Background: a 15 mm steel table top rests on a frame of 40 mm square tube and has to be held down from inside the frame.

Requirements:
- Six holding points, three along each long side.
- At each, an M8 screw comes down through the table, 20 mm inside the tube's inner face. It reaches 9.5 mm below the table's underside.
- The tube's top is level with that underside.
- If the machine is pushed by its upper end, one side of the table can pull up with 330 N, or 110 N at each point.
- Nobody can hold a loose nut there once the table is on.
- The frame is painted before the table is fitted.
- Quantity: 60 a year.

Since a nut could not be held, the thread belongs in a piece fixed to the frame. A square of S235 plate, laser-cut and welded to the tube's inner face, does this with no bending.

The side is 40 mm, which puts the thread in the middle, 20 mm from the tube, so the square has no wrong way round. The plate is 8 mm thick: as deep as the screw's diameter, with more than six turns of M8, and the screw still passes right through. Welded level with the tube's top, it is clamped straight against the table. A pull of 110 N at 20 mm bends it with only 2.2 N m, about 5 MPa over its 40 x 8 mm section.

The model, in build123d:

```python
"""Table tab. Its underside is z = 0, and its top, at z = 8, lies against the table's underside."""

from build123d import *

PITCH = {2.5: 0.45, 3: 0.5, 4: 0.7, 5: 0.8, 6: 1, 8: 1.25, 10: 1.5, 14: 2, 16: 2}
TAB = 40
TAB_T = 8
UP = (0, 0, 1)
ON = (Align.CENTER, Align.CENTER, Align.MIN)
UNDER = (Align.CENTER, Align.CENTER, Align.MAX)
CUT = Mode.SUBTRACT


def facing(points, way=UP):
    return [Plane(p, z_dir=way).location for p in points]


def drilled(d, depth, points=((0, 0, 0),), way=UP):
    """Holes into the face that looks along way."""
    with Locations(*facing(points, way)):
        Cylinder(d / 2, depth, align=UNDER, mode=CUT)


def tapped(size, depth, points, way=UP, blind=False):
    """Threads at their major diameter; a blind one is drilled three pitches deeper."""
    drilled(size, depth, points, way)
    if blind:
        drilled(size - PITCH[size], depth + 3 * PITCH[size], points, way)


with BuildPart() as tab:
    Box(TAB, TAB, TAB_T, align=ON)
    tapped(8, TAB_T, [(0, 0, TAB_T)])

result = tab.part
```
